Under a carton conveyor, a chain dips below its closed case to go round a motor's sprocket. That dip needs an enclosure of its own, so that no finger or loose card gets in.

Zero is the motor's axis, which can slide 10 mm up or down. The chain's outside runs at a radius of 20. Two clamping bars, 90 high and 20 wide, stand upright at 60 either side of the axis and move with it. The conveyor's side sheet closes the back. The case's floor lies 35 above the axis, with an opening 148 wide. The front, 42 mm from the side sheet, stays open for fitting the chain and gets a separate lid. There is no load beyond a knock. Each cell has four such places: 160 a year.

With back, front and top already taken care of, only two walls and a floor are missing. That is one U of sheet: 2 mm S235, laser-cut, bent twice, welded to the side sheet and powder coated with it.

The clamping bars set the size, since they reach farther than the chain. At the bottom of the travel they end 55 below the axis, and their outer edges lie 70 to each side. The U is 156 wide outside, so its walls stand 6 clear of the bars. Its floor is 63.5 below the axis, 8.5 clear.

The walls are 100 high and end 0.5 under the case's floor. That gap takes up the coat and the welding tolerance, and is too narrow for a finger. The depth is the full 42, so the lid lies flat on the front edges.

The part in OpenSCAD (millimetres):

```openscad
// Sprocket well, the right way up. z = 0 is the floor's underside and y = 0 one wall's outer face; the motor's axis runs along x at y = 78, z = 65.5, in mid-travel.

$fn = 96;
eps = 0.01;

CHAIN_AT = 21;
GUARD_T = 2;
CASE_WIDE = 2 * CHAIN_AT;
web = 156;
high = 100;
bend_radius = GUARD_T * 1.25;

// The trough's outline, drawn in from the outer faces by inset.
module trough(inset, top) {
    outer = bend_radius + GUARD_T;
    hull() {
        for (y = [outer, web - outer])
            translate([y, outer])
                circle(r = outer - inset);
        translate([inset, outer])
            square([web - 2 * inset, top - outer]);
    }
}

module sprocket_well() {
    rotate([90, 0, 90])
        linear_extrude(height = CASE_WIDE, center = true)
            difference() {
                trough(0, high);
                trough(GUARD_T, high + eps);
            }
}

sprocket_well();
```
